The upper suspension arm of an off-road vehicle swings on a long M12 bolt under a frame rail. The bolt's rear end needs a support.

1. The rail is a 60 x 60 tube with 10 mm corner radii. Measured from the middle of its underside, the bolt's axis lies 38 mm outboard and 45 mm down, parallel to the rail.
2. The support stands square to the bolt, against the rear end of a bush core 22 mm in diameter. The bolt's head bears on its other face.
3. In a hard stop the bolt pushes on it with 5 kN, inboard or outboard.
4. It is joined to the rail for good, and sits in road spray.
5. Annual need is 300.

All the load lies in one plane, so a flat plate does the job: 8 mm S235, laser-cut, tumbled and welded to the rail's underside. It is painted with the frame, against the road spray.

Its upper edge is 62 mm long, more than the 40 mm of flat under the rail. Counting only that flat, 5 kN on a 45 mm lever is 225 N m, which gives about 105 MPa at the weld. From there the plate leans outboard to the bolt, 72 mm wide at most, and its lower outer corner is a 22 mm radius centred on the hole. That leaves nearly 16 mm of metal around the hole on its outer and lower sides.

The hole is 12.3 mm, so the bolt slides in with little play. Its bearing pressure is 5,000 / (12 x 8) = 52 MPa. With no folds and no hand of its own, the same plate fits both sides of the vehicle.

The model, in CadQuery:

```python
"""Upper lug. Hangs from a middle rail behind the upper arm's rear bush.

The origin lies on the floor under the vehicle's centre line, in the plate's middle plane; x points outboard and z up.
The middle of the rail's underside is at x = 240, z = 600.
"""

import cadquery as cq

LENGTH = 2365
AXLE_PITCH = 815
TYRE_R = (LENGTH - 2 * AXLE_PITCH) / 2
TUBE = 60
RAIL_X = 240
LOW_Z = 335
MID_Z = 630
TOWER_T = 8
LUG_R = 22
KINGPIN_X, BALL_RISE, BALL_LEAN = 612, 110, 15  # the steering axis: its middle from the vehicle's centre line, and its upper ball from there, up and inboard
PIVOT_OUT = 38  # the lower arm's pivot, out from the side of the lower rail
LINK_X, LINK_DROP = KINGPIN_X + BALL_LEAN - (RAIL_X + TUBE / 2 + PIVOT_OUT), LOW_Z - (TYRE_R - BALL_RISE)
PIVOT_D = 12

LINK_WAY = cq.Vector(LINK_X, 0, -LINK_DROP)
OUTER_CV = cq.Vector(KINGPIN_X, 0, TYRE_R)
KINGPIN = cq.Vector(-BALL_LEAN, 0, BALL_RISE)
UPPER_BALL = OUTER_CV + KINGPIN
UPPER_PIVOT = UPPER_BALL - LINK_WAY

inner, outer, under = RAIL_X - TUBE / 2, RAIL_X + TUBE / 2, MID_Z - TUBE / 2
x, z = UPPER_PIVOT.x + LUG_R, UPPER_PIVOT.z - LUG_R
lug = (
    cq.Workplane("XZ")
    .polyline([(inner + 4, under), (x - 2 * LUG_R, z), (x, z), (x, UPPER_PIVOT.z + LUG_R), (outer + 6, under)])
    .close()
    .moveTo(UPPER_PIVOT.x, UPPER_PIVOT.z)
    .circle(PIVOT_D / 2 + 0.15)
    .extrude(TOWER_T / 2, both=True)
    .edges("|Y")
    .edges("<Z")
    .fillet(LUG_R)
)

result = lug
```
